- Joins a robot's tool flange to a collision sensor that is wider than the flange.
- Datum: flange face, distances forward.
- Flange: Ø200; recess Ø100 H7, 8 deep; M12 threads, 15 deep, on Ø160 every 30° except at the top, where a Ø12 pin stands out 14.
- Sensor: its rear face belongs at 40. It has a Ø79.95 pilot, 4 long, six holes for M8 on Ø210, two of them level with the axis, and a Ø8 dowel standing out 12, 60 above the axis.
- Beyond it hang about 50 kg: 250 N m at rest, 500 N m in fast moves.
- A flat bar that doesn't turn with the flange runs forward past the adapter, 118 from the axis.
- Slurry splash.
- Robots built: 1,500 a year, one adapter each.

Two bolt circles of different size call for a thick round plate, so it is turned from 6061. Every kilogram here counts as payload, which rules out steel.

A Ø99.96 spigot, 6 mm long, centres it in the flange, and the Ø80 bore takes the sensor's pilot. The pin and dowel holes are 0.2 mm oversize, so they only clock the parts and do not fight the pilots. The body is Ø230, which leaves metal outside the M8 threads on Ø210 and a gap of 3 mm to the bar; the first 8 mm are turned to Ø196.

Six M12 screws hold it, each with at most 4 × 500 / (6 × 0.16) = 2.1 kN from the load. Their heads sink 17 mm, below the sensor's face. The M8 threads are 20 deep, as suits aluminium.

The model, in build123d:

```python
"""Tool adapter. X points forward along the axis and Z up; the flange face, the brief's datum, lies at x = 200."""

import math
from dataclasses import dataclass
from build123d import *

FLANGE_FACE = 200
CENTRE = (0, 0)
STOCK = 3  # on the machined faces of castings
LEAD_IN = 1
DOWEL, DOWEL_LENGTH, DOWEL_PLAY = 8, 24, 0.2
PITCH = {3: 0.5, 4: 0.7, 5: 0.8, 6: 1, 8: 1.25, 10: 1.5, 12: 1.75, 16: 2, 20: 2.5, 24: 3}
G_QUARTER, G_HALF = 13.157, 20.955  # ISO 228 pipe threads
PITCH |= {G_QUARTER: 1.337, G_HALF: 1.814}
TAP_DRILL = {3: 2.5, 4: 3.3, 5: 4.2, 6: 5, 8: 6.8, 10: 8.5, 12: 10.2, 16: 14, 20: 17.5, 24: 21, G_QUARTER: 11.8, G_HALF: 19}
CLEARANCE = {3: 3.4, 4: 4.5, 5: 5.5, 6: 6.6, 8: 9, 10: 11, 12: 13.5, 16: 17.5, 20: 22, 24: 25}
CLINCH = {4: (5.4, 7.9, 2), 5: (6.4, 8.7, 2), 6: (8.7, 11, 4)}  # self-clinching nuts: shank, body, height
HEAD = {3: 5.5, 4: 7, 5: 8.5, 6: 10, 8: 13, 10: 16, 12: 18, 16: 24, 20: 30, 24: 46, G_QUARTER: 18, G_HALF: 26}


def polar(r, angle, centre=CENTRE):
    return (centre[0] + r * math.cos(math.radians(angle)), centre[1] + r * math.sin(math.radians(angle)))


def spot(axis, u, v, level):
    return Vector(*{"x": (level, u, v), "y": (u, level, v), "z": (u, v, level)}[axis[-1]])


def sign(face):
    return -1 if face[0] == "-" else 1


def normal(face):
    return spot(face, 0, 0, sign(face))


def on(face, centre, level, turn=0):
    """The place of a piece whose Z stands on that face."""
    return Plane(spot(face, *centre, level), spot(face, *polar(1, turn), 0), normal(face)).location


def ring(d, count, start=0, centre=CENTRE):
    return [polar(d / 2, start + 360 * k / count, centre) for k in range(count)]


def legs(corners):
    """Each corner with its radius and the unit ways in and out of it."""
    points = [Vector(*c[:2]) for c in corners]
    return [(p, (*c, 0)[2], (p - points[k - 1]).normalized(), (points[(k + 1) % len(points)] - p).normalized()) for k, (p, c) in enumerate(zip(points, corners))]


def inset(corners, by):
    """The outline that runs so far inside this one."""
    hand = math.copysign(1, sum(a[0] * b[1] - a[1] * b[0] for a, b in zip(corners, corners[1:] + corners[:1])))
    inner = []
    for p, r, a, b in legs(corners):
        q = p + Vector(-a.Y - b.Y, a.X + b.X) * (hand * by / (1 + a.dot(b)))
        inner.append((q.X, q.Y, r and max(r - by * math.copysign(1, hand * a.cross(b).Z), 1)))
    return inner


def bends(corners):
    """Start, middle and end of the arc at each corner."""
    arcs = []
    for p, r, a, b in legs(corners):
        half = math.acos(max(-1, min(1, a.dot(b)))) / 2
        arcs.append((p - a * r * math.tan(half), p + (b - a).normalized() * r * (1 / math.cos(half) - 1), p + b * r * math.tan(half)) if r else (p, p, p))
    return arcs


def sketch(corners, place):
    arcs, lines = [[place(p.X, p.Y) for p in arc] for arc in bends(corners)], []
    for arc, following in zip(arcs, arcs[1:] + arcs[:1]):
        if (arc[2] - arc[0]).length > 1e-6:
            lines.append(Edge.make_three_point_arc(*arc))
        if (following[0] - arc[2]).length > 1e-6:
            lines.append(Edge.make_line(arc[2], following[0]))
    return Face(Wire(lines))


def outline(axis, corners, level):
    return sketch(corners, lambda u, v: spot(axis, u, v, level))


CUT = Mode.SUBTRACT
ASIDE = Mode.PRIVATE


def merge(solid, mode, blend):
    if mode != ASIDE:
        add(solid, mode=mode)
    if blend:
        fillet(edges(Select.NEW), blend)
    return solid


def pad(axis, corners, start, end, edge=(0, 0), draft=0, blend=0, mode=Mode.ADD):
    """An extrusion that narrows by its draft from start to end, with the edges at each end rounded (chamfered, if negative) and a blend where it meets the part."""
    if draft:
        tip = inset(corners, abs(end - start) * math.tan(math.radians(draft)))
        solid = loft([outline(axis, corners, start), outline(axis, tip, end)], ruled=True, mode=ASIDE).solid()
    else:
        solid = extrude(outline(axis, corners, start), end - start, dir=normal(axis[-1]), mode=ASIDE).solid()
    for level, radius in zip((start, end), edge):
        if radius:
            rim = [e for e in solid.edges() if abs(e.center().dot(normal(axis[-1])) - level) < 1e-4]
            solid = solid.fillet(radius, rim) if radius > 0 else solid.chamfer(-radius, None, rim)
    return merge(solid, mode, blend)


def turned(axis, profile, centre=CENTRE, blend=0, mode=Mode.ADD):
    """A revolve of corners (radius, level) about the axis through centre."""
    half = sketch(profile, lambda r, level: spot(axis, centre[0], centre[1] - r, level))
    return merge(revolve(half, Axis(spot(axis, *centre, 0), normal(axis[-1])), mode=ASIDE).solid(), mode, blend)


def rod(d, start, end, bore=0):
    return [(bore / 2, start), (d / 2, start), (d / 2, end), (bore / 2, end)]


def stepped(start, steps, bore=0, edge=0.5, leads=()):
    """The profile of a shaft or wheel from steps (diameter, up to level), chamfered at both ends and at the mouths of its bore; the diameters in leads have a lead-in.
    A third size in a step is the length of a cone that leads to it."""
    profile, level = [], start
    for k, (d, end, *cone) in enumerate(steps):
        rises, falls = (d in leads and 0 <= i < len(steps) and steps[i][0] < d for i in (k - 1, k + 1))
        profile += [(d / 2 - LEAD_IN, level), (d / 2, level + 2 * LEAD_IN)] if rises else [(d / 2, level + sum(cone))]
        profile += [(d / 2, end - 2 * LEAD_IN), (d / 2 - LEAD_IN, end)] if falls else [(d / 2, end)]
        level = end
    first, last = steps[0][0] / 2, steps[-1][0] / 2
    profile = [(first - edge, start), (first, start + edge), *profile[1:-1], (last, level - edge), (last - edge, level)]
    r = bore / 2
    return profile + ([(r + edge, level), (r, level - edge), (r, start + edge), (r + edge, start)] if bore else [(0, level), (0, start)])


@dataclass
class Holes:
    """Holes that enter a face at a level: "drill", "flat" (a counterbore or spot face), "tap" or "ream"."""
    face: str
    level: float
    spots: list
    d: float
    depth: float
    kind: str = "drill"

    @property
    def pilot(self):
        """The drill's diameter and its depth to the shoulder."""
        if self.kind == "tap":
            return TAP_DRILL[self.d], self.depth + 2 * PITCH[self.d]
        return (self.d - (0.2 if self.d <= 13 else 0.5), self.depth + 0.5) if self.kind == "ream" else (self.d, self.depth)

    def tools(self):
        d, deep = self.pilot
        profile = [(0, -1), (self.d / 2, -1), (self.d / 2, self.depth)] + ([(d / 2, self.depth), (d / 2, deep)] if d < self.d else [])
        profile.append((0, deep if self.kind == "flat" else deep + 0.3 * d))
        hole = turned(self.face, [(r, self.level - sign(self.face) * h) for r, h in profile], mode=ASIDE)
        return [hole.moved(Pos(spot(self.face, *s, 0))) for s in self.spots]

    def threads(self):
        return [{"male": False, "d": self.d, "pitch": PITCH[self.d], "from": list(spot(self.face, *s, self.level)),
                 "to": list(spot(self.face, *s, self.level - sign(self.face) * self.depth))} for s in self.spots]


@dataclass
class Seat:
    """A bore from its mouth down to a floor, with a lead-in; without a mouth, a round machined face. Inside core the casting is open."""
    face: str
    centre: tuple
    d: float
    floor: float
    mouth: float = None
    core: float = 0
    lead_in: bool = True

    def tools(self):
        r, s = self.d / 2, sign(self.face)
        if self.mouth is None:
            profile = rod(self.d, self.floor, self.floor + s * (STOCK + 1), self.core)
        elif not self.lead_in:
            profile = rod(self.d, self.floor, self.mouth + s)
        else:
            profile = [(0, self.floor), (r, self.floor), (r, self.mouth - s * LEAD_IN), (r + 2 * LEAD_IN, self.mouth + s * LEAD_IN), (0, self.mouth + s * LEAD_IN)]
        return [turned(self.face, profile, self.centre, mode=ASIDE)]


@dataclass
class Flat:
    """A machined face: a band of that width along the corners, and so many laps further in."""
    face: str
    corners: list
    level: float
    width: float = 50
    laps: int = 1

    def tools(self):
        return [pad(self.face, inset(self.corners, -self.width / 2), self.level, self.level + sign(self.face) * (STOCK + 1), mode=ASIDE)]


@dataclass
class BackFaces:
    """Screw seats behind a flange, cut from its rim by a disc cutter that stops at the spots; with a lap, it enters through a bore and goes round a circle of that radius."""
    face: str
    level: float
    spots: list
    d: float
    width: float
    lap: float = 0

    def tools(self):
        return [turned(self.face, rod(self.d + 2 * self.lap, self.level, self.level - sign(self.face) * self.width), s, mode=ASIDE) for s in self.spots]


@dataclass
class RingLeads:
    """Cones in the mouths of holes of diameter d, over which an O-ring slides in (ISO 3601-2)."""
    face: str
    level: float
    spots: list
    d: float
    length: float = 1.5
    angle: float = 20

    def radius(self, depth):
        return self.d / 2 + (self.length - depth) * math.tan(math.radians(self.angle))

    def tools(self):
        ends = (-1, self.length + 1)
        profile = [(0, ends[0]), *[(self.radius(h), h) for h in ends], (0, ends[1])]
        return [turned(self.face, [(r, self.level - sign(self.face) * h) for r, h in profile], s, mode=ASIDE) for s in self.spots]


def machine(*cuts):
    """Faces and seats first, then the holes."""
    for kind in (Flat, Seat, BackFaces, Holes, RingLeads):
        if tools := [tool for cut in cuts if isinstance(cut, kind) for tool in cut.tools()]:
            add(tools, mode=CUT)


@dataclass
class Screws:
    """A set of screws whose heads look along face and bear at seat; their thread begins at joint. sink: the depth of the counterbores."""
    face: str
    seat: float
    joint: float
    spots: list
    d: float
    length: float
    sink: float = 0
    kind: str = "ISO4762"

    @property
    def sunk(self):
        return [Holes(self.face, self.seat + sign(self.face) * self.sink, self.spots, math.ceil(HEAD[self.d] + 1.5), self.sink, "flat")] if self.sink else []

    def holes(self, start, end):
        return Holes(self.face, start, self.spots, CLEARANCE[self.d], abs(end - start) + 0.5)

    @property
    def through(self):
        return self.sunk + [self.holes(self.seat, self.joint)]

    @property
    def tapped(self):
        return Holes(self.face, self.joint, self.spots, self.d, math.ceil(self.length - abs(self.seat - self.joint) + 2 * PITCH[self.d]), "tap")

    @property
    def places(self):
        return [on(self.face, s, self.seat) for s in self.spots]

    def clinched(self, t):
        """The holes for their clinch nuts, in sheet of that thickness."""
        return Holes(self.face, self.joint, self.spots, CLINCH[self.d][0], t + 0.5)


def clocking_hole(face, level, spots):
    """Where a pilot centres a piece on a bought unit, the unit's dowel only clocks it."""
    return Holes(face, level, spots, DOWEL + DOWEL_PLAY, DOWEL_LENGTH / 2 + 1)


def make_round(profile, axis="z"):
    with BuildPart() as piece:
        turned(axis, profile)
    return piece.part


FLANGE_PIN = [(0, 80)]
ADAPTER_END = 240
ADAPTER_SCREWS = Screws("+x", FLANGE_FACE + 23, FLANGE_FACE, ring(160, 6), 12, 35, ADAPTER_END - FLANGE_FACE - 23)
SENSOR_SCREWS = Screws("+x", ADAPTER_END + 8, ADAPTER_END, ring(210, 6), 8, 25)
ADAPTER_BORE = 80
ADAPTER = stepped(FLANGE_FACE - 6, [(99.96, FLANGE_FACE), (196, FLANGE_FACE + 8), (230, ADAPTER_END)], ADAPTER_BORE, 1)
ADAPTER_DOWEL = [(0, 60)]
ADAPTER_HOLES = [*ADAPTER_SCREWS.through, SENSOR_SCREWS.tapped, clocking_hole("+x", ADAPTER_END, ADAPTER_DOWEL), Holes("-x", FLANGE_FACE, FLANGE_PIN, 12 + DOWEL_PLAY, 16)]
casting = make_round(ADAPTER, "x")
cuts = ADAPTER_HOLES

with BuildPart() as piece:
    add(casting)
    machine(*cuts)

result = piece.part
```
